Three uprights carry a 2,770 mm high test stand from which a heavy rotating machine hangs. This is the upright itself, without its end plates.

- Height is measured from the floor. A 20 mm foot plate lies under the upright and an 8 mm cap closes it; the cap's top is at 2,770 mm.
- The inner face carries a flat bar 100 mm wide, from 20 to 1,990 mm, and a seat for a girder above it. The bar needs flat metal under its full width.
- Horizontal tubes, 80 mm square, meet both sides at 80, 1,650 and 2,730 mm and hold the upright there.
- The outer face takes a pair of welded lugs for a sloping brace, with their pin at 1,390 mm. Two of the three uprights also take a pair on one side, for a stay, with the pin at 1,300 mm.
- Side load: 7 kN at any height from 1,085 to 1,925 mm, from a guide on the bar that must not wander by more than 0.5 mm.
- Vertical load from the girder: 25 kN, up or down.
- Space: 170 x 170 mm in plan.
- Indoors, wet with slurry. Three a year.

The upright needs flat faces on all sides and stiffness in both directions, so I take hot-finished square hollow section in S235, which welds easily and only needs sawing.

A 140 mm tube with 15 mm corner radii has 110 mm of flat. That seats the 100 mm bar and leaves 5 mm each side for its weld. The order must say hot-finished, with corner radii of 20 mm at most: that still gives 100 mm of flat, and under a 5 mm weld the corner falls away by only 0.6 mm. Cold-formed tube of this wall won't do. Its corners are about 36 mm, which leaves 68 mm of flat, and the bar would overhang that by 16 mm each side.

With a 12 mm wall the section modulus is about 230,000 mm³. The worst side load in the long bay is 7 kN at 1,085 mm, between supports at 80 and 1,650 mm. It gives 7 × 1,005 × 565 / 1,570 = 2.5 kN m, about 11 MPa. Deflection there is about 0.14 mm, well inside 0.5. So the wall is far from its strength limit, and it takes the welds of girder seat and side tubes well.

Foot plate and cap leave 2,770 − 20 − 8 = 2,742 mm, cut square at both ends. The tube has no holes.

The model, in build123d:

```python
"""Post. z = 0 is the tube's lower end, on the foot plate, 20 mm above the floor."""

from build123d import *

TOP = 2770
POST, POST_WALL, POST_R = 140, 12, 15
FOOT_T = 20
CAP_T = 8
POST_L = TOP - FOOT_T - CAP_T


def box_section(plane, w, h, wall, r):
    with BuildSketch(plane) as section:
        RectangleRounded(w, h, r)
        RectangleRounded(w - 2 * wall, h - 2 * wall, r - wall, mode=Mode.SUBTRACT)
    return section.sketch


w = POST
h = POST
wall = POST_WALL
r = POST_R
length = POST_L

with BuildPart() as tube:
    extrude(box_section(Plane.XY, w, h, wall, r), length)

result = tube.part
```
